About 2 kg of electronics has to sit above the battery in a mobile robot, between two chassis walls 188 mm apart, on a support whose underside is 8 mm over the battery. With x from the middle and y from the wheel axle, rearward (mm), it carries a computer on M4 screws at x ±65, y 180 and 260, two amplifiers on M4 at x ±20 and ±64, y −75 and 5, a circuit board on M3 posts at x ±70, y 52 and 152, and a resistor on M3 at (−20, 19.5) and (20, 42.5); below hang guides, on 2.9 mm tapping screws at x ±84, y −50, 50, 145 and 245, that hold the battery down with up to 190 N. M5 screws come through the walls from outside at y −78 and 250, 20 mm above the underside, a cross-wall ends the room at y −90, and 60 are built a year.

The walls take the load, so the natural shape is a U whose sides lie against them. It is 2 mm 5052-H32, laser-cut and folded, 188 mm wide outside and 368 mm long, ending 2 mm short of the cross-wall.

The sides are 34 mm high. That puts the wall screws well above the bend and leaves metal over them, and it stiffens the long edges. Once the electronics are in, no spanner reaches the inside, so M5 clinch nuts sit in the sides and the screws are driven from outside.

The board's posts and the resistor's nuts are pressed into the floor too. The heavier units are screwed from below through clearance holes, before the tray goes in.

The battery's upward push enters 10 mm from each wall. With 95 N a side along the whole fold, the bending stress is 95 × 10 / (368 × 2² / 6) = 4 MPa, so 2 mm is enough.

CAD program (CadQuery, mm):

```python
"""Core tray."""

import cadquery as cq

CLEAR = {2.5: 2.9, 3: 3.4, 4: 4.5, 5: 5.5, 6: 6.6}  # ISO 273 medium
CLINCH_HOLE = {3: 4.2, 4: 5.4, 5: 6.4, 6: 8.7}
WALL_X = 94
SHEET_T = 2
TRAY_Z, TRAY_H, TRAY_Y, TRAY_SCREW_Y, TRAY_SCREW_Z = 286, 34, (-88, 280), (-78, 250), 306
BATTERY_GUIDE_Y = (0, 195)
BATTERY_GUIDE_SCREWS = [(84, -50), (84, 50)]
COMPUTER, COMPUTER_Y = (150, 100, 50), 220
AMPLIFIER, AMPLIFIER_AT = (64, 100, 28), [(-42, -35), (42, -35)]
RESISTOR_Y = 31
RESISTOR_FEET = [(-20, -11.5), (20, 11.5)]
POWER_BOARD_Y = 102
POWER_HOLES = (140, 100)


def grid(dx, dy, at=(0, 0)):
    return [(at[0] + i * dx / 2, at[1] + j * dy / 2) for i in (-1, 1) for j in (-1, 1)]


TRAY_SCREWS = [(y, TRAY_SCREW_Z) for y in TRAY_SCREW_Y]


def unit_screws(size, at=(0, 0)):
    """The four tapped holes under an electronics unit."""
    return grid(size[0] - 20, size[1] - 20, at)


CORE_SCREWS = [*unit_screws(COMPUTER, (0, COMPUTER_Y)), *(spot for at in AMPLIFIER_AT for spot in unit_screws(AMPLIFIER, at))]
POWER_POSTS = grid(*POWER_HOLES, (0, POWER_BOARD_Y))
RESISTOR_SCREWS = [(x, y + RESISTOR_Y) for x, y in RESISTOR_FEET]
# the battery guides on the right are the left ones turned round
BATTERY_GUIDES = [(s * x, s * y + guide_y) for guide_y in BATTERY_GUIDE_Y for s in (1, -1) for x, y in BATTERY_GUIDE_SCREWS]

length = TRAY_Y[1] - TRAY_Y[0]
inside = (
    cq.Workplane("XY", origin=(0, TRAY_Y[0], SHEET_T))
    .box(2 * (WALL_X - SHEET_T), length, TRAY_H - SHEET_T, centered=(True, False, False))
    .edges("|Y and <Z")
    .fillet(SHEET_T)
)
wall_holes = (
    cq.Workplane("YZ")
    .pushPoints([(y, z - TRAY_Z) for y, z in TRAY_SCREWS])
    .circle(CLINCH_HOLE[5] / 2)
    .extrude(WALL_X + 1, both=True)
)

result = (
    cq.Workplane("XY", origin=(0, TRAY_Y[0], 0))
    .box(2 * WALL_X, length, TRAY_H, centered=(True, False, False))
    .edges("|Y and <Z")
    .fillet(2 * SHEET_T)
    .cut(inside)
    .cut(wall_holes)
    .copyWorkplane(cq.Workplane("XY", origin=(0, 0, SHEET_T)))
    .pushPoints(BATTERY_GUIDES)
    .hole(CLEAR[3], SHEET_T)
    .pushPoints(CORE_SCREWS)
    .hole(CLEAR[4], SHEET_T)
    .pushPoints(POWER_POSTS + RESISTOR_SCREWS)
    .hole(CLINCH_HOLE[3], SHEET_T)
)
```
